The elbow of a welding robot has a shallow tray in its side, where cables branch. It needs a removable lid. Positions are (forward, up) from the elbow joint's axis, in mm.

- The tray's opening has corners at (−38, 169), (78, 103), (127, 102) and (127, 169).
- Around it lies a milled flat, bounded by (−62, 198), (−62, 151), (57, 73), (165, 73) and (165, 198).
- Eight M4 threads, 9 deep: (−39, 177), (48, 177), (136, 177), (136, 135), (136, 93), (78, 94), (28, 119), (−12, 143).
- The lower arm swings past, 8 mm in front of the flat.
- Keep out spatter and dust; no load.
- 200 a year.

The lower arm passes 8 mm in front of the seat, so the lid must be thin and nothing may stand out from it. I take 3 mm aluminium sheet with countersunk M4 screws. The countersinks are 2.3 mm deep and fit within the sheet, and 5 mm of air remains. Cap heads would leave 1 mm.

The outline is a five-sided plate that follows the opening and overlaps its sides by at least 18 mm. Every screw lies 8 mm or more inside the edge, so the sheet bears on the flat on both sides of it. The corners are rounded by 6 mm, 12 mm at the bluntest one.

The 5052 alloy doesn't rust and is light on a moving joint. The laser cuts outline and holes, a jig guides the countersinking, and tumbling rounds the edges.

The model, in build123d:

```python
"""Elbow cover."""

from typing import NamedTuple
from build123d import *

UP = (0, 0, 1)
HANGING = (Align.CENTER, Align.CENTER, Align.MAX)
LEAD_IN = 0.6
CLEAR = {3: 3.4, 4: 4.5, 5: 5.5, 6: 6.6, 8: 9, 10: 11, 12: 13.5, 16: 17.5, 20: 22}
SINK = 2.24  # ISO 10642 head, in diameters


def point(way, level, spot):
    """A spot on the face that looks along way: (x, y) on a level face, (x, z) on a side, (y, z) on an end."""
    a, b = spot
    return Vector(a, b, level) if way[2] else Vector(a, level, b) if way[1] else Vector(level, a, b)


class Holes(NamedTuple):
    """Like holes in one face. kind: drill, sink (countersunk), tap, ream, pocket (milled) or seat (bored, with a lead-in)."""

    way: tuple
    level: float
    spots: list
    d: float
    depth: float
    kind: str = "drill"
    through: bool = False
    head: tuple = (0, 0)  # counterbore: diameter, depth
    pitch: float = 0

    def mouths(self, sunk=0):
        return [Plane(point(self.way, self.level, spot) - Vector(self.way) * sunk, z_dir=self.way).location for spot in self.spots]

    @property
    def drilled(self):
        """Depth of the tap drill."""
        return self.depth + (0 if self.through else 3 * self.pitch)

    def threads(self):
        return [{"male": False, "d": self.d, "pitch": self.pitch, "from": list(a.position), "to": list(b.position)} for a, b in zip(self.mouths(), self.mouths(self.depth))]


def countersunk(way, level, spots, size, depth):
    return Holes(way, level, spots, CLEAR[size], depth, "sink", True, (SINK * size + 0.1, 0))


def drill(*patterns):
    """Cuts hole patterns into the part being built."""
    for holes in patterns:
        with Locations(*holes.mouths()):
            Cylinder(holes.d / 2, holes.depth, align=HANGING, mode=Mode.SUBTRACT)
            if holes.kind == "tap" and not holes.through:
                Cylinder((holes.d - holes.pitch) / 2, holes.drilled, align=HANGING, mode=Mode.SUBTRACT)
            if holes.kind == "sink":
                Cone(holes.d / 2, holes.head[0] / 2, (holes.head[0] - holes.d) / 2, align=HANGING, mode=Mode.SUBTRACT)
            elif holes.kind == "seat":
                Cone(holes.d / 2, holes.d / 2 + LEAD_IN, LEAD_IN, align=HANGING, mode=Mode.SUBTRACT)
            elif holes.head[0]:
                Cylinder(holes.head[0] / 2, holes.head[1], align=HANGING, mode=Mode.SUBTRACT)


def outline(points):
    """A polygon of corners (a, b) or (a, b, radius)."""
    with BuildSketch() as shape:
        with BuildLine():
            Polyline(*[p[:2] for p in points], close=True)
        make_face()
        for p in points:
            if p[2:] and p[2]:
                fillet(shape.vertices().sort_by_distance((*p[:2], 0))[0], p[2])
    return shape.sketch


def plate(shape, thickness, *patterns):
    with BuildPart() as flat:
        extrude(shape, thickness, dir=UP)
        drill(*patterns)
    return flat.part


ELBOW_LID_T = 3
ELBOW_LID = [(-50, 187, 6), (-50, 154, 6), (70, 85, 12), (146, 83, 6), (146, 187, 6)]
ELBOW_LID_SPOTS = [(-39, 177), (48, 177), (136, 177), (136, 135), (136, 93), (78, 94), (28, 119), (-12, 143)]
ELBOW_LID_HOLES = countersunk(UP, ELBOW_LID_T, ELBOW_LID_SPOTS, 4, ELBOW_LID_T)

result = plate(outline(ELBOW_LID), ELBOW_LID_T, ELBOW_LID_HOLES)
```
